A servo in a robot's base drives a belt, and this part holds the motor and lets the belt be tensioned. Origin: motor axis on its mounting face; z along the shaft, x toward the driven pulley; mm.

- Motor: 80 square, pilot Ø70 × 3, four holes for M6 × 16 on Ø90 at 45°, flange 8 thick.
- Above: two shelves at z 8 with M5 threads at x 12 and 30, y ±53; the screws enter from below.
- Belt adjustment: 3 in all along x, pushed by two screws at y ±57 that press toward -x.
- Room: a round wall of radius 95 about (60, 0), with an opening 120 wide on the -x side.
- Belt: 210 N peak driving pull, plus tension; motor 3.1 kg.
- Greasy, enclosed. 300 a year.

The shelves lie 8 mm above the motor's face, so the plate is 8 mm thick. That also suits the screws: an M6 × 16 passes the 8 mm flange and fills 8 mm of thread without standing out at the top.

It is S235, laser cut, with the 70 mm pilot bored afterwards because a cut edge isn't round enough to centre the motor. Blackening is enough in a greasy room.

Toward the pulley the plate is 126 mm wide, to reach the shelf screws and give the two pushing screws a straight edge. A full rectangle would hit the round wall at the other end, so the outline tapers there to 78 mm and enters the opening. Four slots, 6 mm wide with 3 mm of travel, run along x, so the motor moves along the line between the two pulleys. An M5 has 1 mm of play across its slot, so the slots alone don't keep the plate square: the two pushing screws do, when they are turned alike.

The part in build123d (millimetres):

```python
"""J1 motor plate."""

import math
from collections import namedtuple
from build123d import *

X, Y, Z = Vector(1, 0, 0), Vector(0, 1, 0), Vector(0, 0, 1)
PITCH = {3: 0.5, 4: 0.7, 5: 0.8, 6: 1.0, 10: 1.5, 12: 1.0, 16: 1.5}  # M12 and M16 are the fine threads of fittings
CLEAR = {3: 3.4, 4: 4.5, 5: 5.5, 6: 6.6}
LEAD = 0.5  # lead-in chamfer
POINT = math.tan(math.radians(20))  # 140 degree drill
Holes = namedtuple("Holes", "spots way d depth kind", defaults=["clear"])  # kind: clear, tap, ream, pin (reamed to its floor), sink; way points out of the mouth
Notch = namedtuple("Notch", "at to way d")  # a slot with its floor from at to to
Seat = namedtuple("Seat", "at way d depth fit", defaults=[False])  # a bore; one that fits has a lead-in


def frame(at, way, turn=0):
    """A place whose Z points along way."""
    return Plane(at, Z if abs(way.X) > 0.99 else Y.cross(way) if abs(way.X) > 0.01 else X, way).location * Rot(0, 0, turn)


def spots(place, points, z=0):
    return [(place * Pos(x, y, z)).position for x, y in points]


def polar(r, angle):
    return r * math.cos(math.radians(angle)), r * math.sin(math.radians(angle))


def circle(pcd, angles):
    return [polar(pcd / 2, a) for a in angles]


def every(count, start=0):
    return [start + 360 * k / count for k in range(count)]


def half_section(points):
    """The section of a round piece, as (radius, z)."""
    return Face(Wire.make_polygon([(r, 0, z) for r, z in points]))


def round_tool(points):
    return Solid.revolve(half_section(points), 360, Axis.Z)


def egg(a, ra, b, rb):
    """Two circles in the XZ plane and their tangents."""
    heading = math.degrees(math.atan2(b[1] - a[1], b[0] - a[0]))
    spread = math.degrees(math.acos((ra - rb) / math.dist(a, b)))
    p = [(c[0] + u, 0, c[1] + v) for c, r, turns in ((a, ra, (spread, 180, -spread)), (b, rb, (-spread, 0, spread))) for u, v in (polar(r, heading + t) for t in turns)]
    return Face(Wire([Edge.make_three_point_arc(*p[:3]), Edge.make_line(p[2], p[3]), Edge.make_three_point_arc(*p[3:]), Edge.make_line(p[5], p[0])]))


def prism(face, y0, y1):
    return Solid.extrude(face.moved(Pos(0, y0, 0)), Y * (y1 - y0))


def drilled_depth(h):
    return h.depth + {"tap": 2.5 * PITCH.get(h.d, 0), "ream": 1.5}.get(h.kind, 0)


def cutters(f):
    r = f.d / 2
    if isinstance(f, Notch):
        return [Plane(f.at, f.to - f.at, f.way) * prism(egg((0, 0), r, ((f.to - f.at).length, 0), r), 0, 40).rotate(Axis.X, 90)]
    if isinstance(f, Seat):
        mouth = [(r + LEAD + 0.2, 0.2), (r, -LEAD)] if f.fit else [(r, 0.2)]
        return [round_tool([(0, 0.2), *mouth, (r, -f.depth), (0, -f.depth)]).moved(frame(f.at, f.way, 7))]
    core, deep = r - {"tap": PITCH.get(f.d, 0) / 2, "ream": 0.1}.get(f.kind, 0), drilled_depth(f)
    pilot = [(core, -f.depth), (core, -deep)] if core < r else []
    tool = round_tool([(0, 0.2), (r, 0.2), (r, -f.depth), *pilot, (0, -deep - (0 if f.kind == "sink" else core * POINT))])
    return [tool.moved(frame(p, f.way, 7)) for p in f.spots]


def machine(features):
    """Cuts seats and holes into the part that is being built."""
    features = list(features.values() if isinstance(features, dict) else features)
    for kind in (Seat, Holes, Notch):
        if tools := [t for f in features if isinstance(f, kind) for t in cutters(f)]:
            add(tools, mode=Mode.SUBTRACT)


Servo = namedtuple("Servo", "watts torque brake size corner flange body length cap pilot pilot_h pcd bolt bolts shaft shaft_l key socket_z socket_y plug grams")
BIG = Servo(750, 2.39, 3.2, 80, 104, 8, 96, 121, 50, 70, 3, 90, 6, every(4, 45), 19, 35, 6, -108, (-9, 10), "Mini-Fit 2x3", 3100)
MID = Servo(400, 1.27, 1.5, 60, 78, 6, 98, 120, 50, 50, 3, 70, 4, every(4, 45), 14, 21, 5, -109, (-8, 8), "Micro-Fit 2x3", 1700)
SMALL = Servo(100, 0.32, 0.32, 40, 53, 6, 46, 100, 40, 30, 2.5, 46, 4, every(2, 45), 8, 25, 3, -56, (-9, 2.5), "Micro-Fit 2x3", 650)
SHORT = SMALL._replace(watts=50, torque=0.16, body=34, length=87, socket_z=-48, grams=530)
SERVO = {1: BIG, 2: BIG, 3: MID, 4: SMALL, 5: SMALL._replace(shaft_l=13), 6: SHORT}
PLATE_T = {1: 8, 3: 4, 4: 4, 5: 4}
J3_TWIST = 32
SLOTS = {1: [(x, s * 53) for x in (12, 30) for s in (1, -1)], 3: [(x, s * y) for x, y in ((32, 37), (64, 32)) for s in (1, -1)], 4: [(x, s * 27) for x in (-2, 13) for s in (1, -1)]}
SLOTS[5] = SLOTS[4]
SLOT_BOLT = {1: 5, 3: 4, 4: 4, 5: 4}
PLATE_SIZE = {1: (-40, 38, 126), 3: (-38, 74, 86), 4: (-22, 22, 68)}  # from, to, width
SLOT_TRAVEL = 3


def plate_features(j):
    m, t = SERVO[j], PLATE_T[j]
    return {"pilot": Seat(Z * 0, -Z, m.pilot, t + 0.5, True), "motor threads": Holes(spots(Rot(0, 0, J3_TWIST * (j == 3)), circle(m.pcd, every(4, 45))), -Z, m.bolt, t + 2, "tap")}


def plate_outline(j):
    low, high, wide = PLATE_SIZE[j]
    with BuildSketch() as sketch:
        if j == 1:
            Polygon(*((x, s * y) for s in (1, -1) for x, y in ((high, wide / 2), (0, wide / 2), (-20, 39), (low + 4, 39), (low, 33))[::s]), align=None)
            fillet(sketch.vertices(), 4)
        elif j == 3:
            RectangleRounded(MID.size + 6, MID.size + 6, 14, J3_TWIST)
            with Locations((high / 2, 0)):
                RectangleRounded(high, wide, 10)
        else:
            RectangleRounded(high - low, wide, 4)
        with Locations(SLOTS[j]):
            SlotCenterToCenter(SLOT_TRAVEL, CLEAR[SLOT_BOLT[j]] + 0.5 * (j == 1), mode=Mode.SUBTRACT)
    return sketch.face()


j = 1

with BuildPart() as part:
    extrude(plate_outline(j), PLATE_T[j], dir=Z)
    machine(plate_features(j))

result = part.part
```
